A prosthetic leg's receiver grips this part with four M8 set screws; the part passes the load into an aluminium foot adapter. We build 1,000 feet a year, one in each.

Take the datum on the axis at the flat top of the adapter's dome.

Above it, the standard adult form applies: 16 mm across, 11 mm high, four flanks undercut 15°. The receiver tilts 7° on a sphere of R30 centred 27.5 mm below the datum, so nothing beside the flanks may stand outside that sphere.

Below it, the adapter has a 21 mm bore, 14.6 mm deep, opening downward into a 23 mm square pocket with R8 corners. Where it meets the pocket's floor, the bore has a 0.4 mm lead-in at 45°, 21.8 mm across. Under the pocket's floor there is 3.7 mm of room. The part goes in from below.

Estimated pull is 4 to 8 kN at each of 2 million steps and 11 kN at proof load, with twist. Sweat gets everywhere.

Since the part enters from below, its crown must pass the bore. A sharp 16 mm square measures 22.6 mm over its corners; with R3 corners it is 20.1 mm and clears 21 mm.

Titanium grade 2 stands up to sweat. The part is turned, then milled for flange, crown and flanks.

A 22.94 mm square flange, 3 mm thick, bears under the adapter and takes the pull on metal, while its flats stop twist. The 20.94 mm shank leaves 0.06 mm for retaining compound. Above it a low cone sheds water and stays inside the receiver's sphere.

The neck between the flanks is 12 mm across and solid, with R1.5 roots. A 12 mm hole from below saves weight and stops short of it. Over the flange the shank has a round R1 relief, which is kinder than a square groove.

Strength is the open point. I estimate 230 MPa at the neck at proof load, against a yield near 275 MPa, and up to 510 MPa at the relief at each step. Grade 2 will not last there; release needs a stronger titanium in this shape.

The model, in OpenSCAD:

```openscad
// Pyramid.

$fn = 96;
eps = 0.01;

LEAD_IN = 0.4;
DRILL_POINT = 140;
DROP_Z = 15.5;

// seat of the adult four-screw receiver: a rim of 31 to 36 across tilts 7 degrees each way
BOSS_D = 42;
DOME_R = 30;
DOME_FLAT_D = 24;

// the pyramid's bore, H7, and the floor of the pocket under it
BORE_D = 21;
FLANGE_Z = 7;

PYRAMID_W = 16;
PYRAMID_H = 11;
CROWN_H = 1.2;
FLANK_ANGLE = 15;
PYRAMID_CORNER_R = 3;
PYRAMID_ROOT_R = 1.5;
CROWN_R = 1;
COLLAR_D = 18.5;
COLLAR_T = 1;
WAIST_H = 5;

// the relief is round, and runs out into the flange within the bore's lead-in
SHANK_PLAY = 0.06;
RELIEF_D = 19.6;
RELIEF_R = 1;

FLANGE_W = 23;
FLANGE_T = 3;
FLANGE_CORNER_R = 8;
FLANGE_PLAY = 0.06;

// it ends 6 under the neck, which is solid
HOLLOW_D = 12;
HOLLOW_L = 11;

DOME_CENTRE_Z = DROP_Z - sqrt(pow(DOME_R, 2) - pow(BOSS_D / 2, 2));
DOME_TOP_Z = DOME_CENTRE_Z + sqrt(pow(DOME_R, 2) - pow(DOME_FLAT_D / 2, 2));
SHANK_D = BORE_D - SHANK_PLAY;
SHANK_L = DOME_TOP_Z - FLANGE_Z;
FLANK_WAY = [sin(FLANK_ANGLE), cos(FLANK_ANGLE)];
FLANK_OUT = [cos(FLANK_ANGLE), -sin(FLANK_ANGLE)];
NECK = FLANK_OUT * (FLANK_OUT * [PYRAMID_W / 2, PYRAMID_H - CROWN_H])
     + FLANK_WAY * (FLANK_WAY * [BORE_D / 2, 0]);

// The pyramid's flange and its pocket.
module flange_plan(play = 0) {
    r = FLANGE_CORNER_R - play / 2;
    offset(r = r)
        square(FLANGE_W - play - 2 * r, center = true);
}

module flange() {
    translate([0, 0, -SHANK_L - FLANGE_T])
        hull() {
            linear_extrude(FLANGE_T - LEAD_IN)
                flange_plan(FLANGE_PLAY);
            linear_extrude(FLANGE_T)
                flange_plan(FLANGE_PLAY + 2 * LEAD_IN);
        }
}

module crown() {
    at = PYRAMID_W / 2 - PYRAMID_CORNER_R;
    hull()
        for (x = [-at, at], y = [-at, at])
            translate([x, y, 0])
                rotate_extrude()
                    hull() {
                        square([PYRAMID_CORNER_R, PYRAMID_H - CROWN_R]);
                        square([PYRAMID_CORNER_R - CROWN_R, PYRAMID_H]);
                        translate([PYRAMID_CORNER_R - CROWN_R, PYRAMID_H - CROWN_R])
                            circle(CROWN_R);
                    }
}

module flank() {
    rotate([90, 0, 0])
        linear_extrude(2 * BORE_D, center = true)
            offset(r = PYRAMID_ROOT_R)
                offset(delta = -PYRAMID_ROOT_R)
                    polygon([NECK, NECK + FLANK_OUT * PYRAMID_W, NECK + FLANK_WAY * PYRAMID_W]);
}

// Shank, and the relief over the flange
module shank() {
    relief_x = RELIEF_D / 2 + RELIEF_R;
    rotate_extrude()
        difference() {
            polygon([
                [0, COLLAR_T],
                [SHANK_D / 2, COLLAR_T],
                [SHANK_D / 2, RELIEF_R - SHANK_L],
                [relief_x, -SHANK_L],
                [relief_x, -SHANK_L - eps],
                [0, -SHANK_L - eps]
            ]);
            translate([relief_x, RELIEF_R - SHANK_L])
                circle(RELIEF_R);
        }
}

module collar_cut() {
    rotate_extrude()
        polygon([
            [SHANK_D / 2, 0],
            [SHANK_D / 2 + 1, 0],
            [SHANK_D / 2 + 1, WAIST_H],
            [SHANK_D / 2, WAIST_H],
            [COLLAR_D / 2, COLLAR_T]
        ]);
}

module hollow() {
    translate([0, 0, -SHANK_L - FLANGE_T])
        rotate_extrude()
            polygon([
                [0, -eps],
                [HOLLOW_D / 2, -eps],
                [HOLLOW_D / 2, HOLLOW_L],
                [0, HOLLOW_L + HOLLOW_D / 2 / tan(DRILL_POINT / 2)]
            ]);
}

module pyramid() {
    difference() {
        union() {
            difference() {
                union() {
                    shank();
                    crown();
                }
                // The collar's cone, and the four flanks over it
                collar_cut();
                for (a = [0:90:270])
                    rotate([0, 0, a])
                        flank();
            }
            flange();
        }
        hollow();
    }
}

pyramid();
```
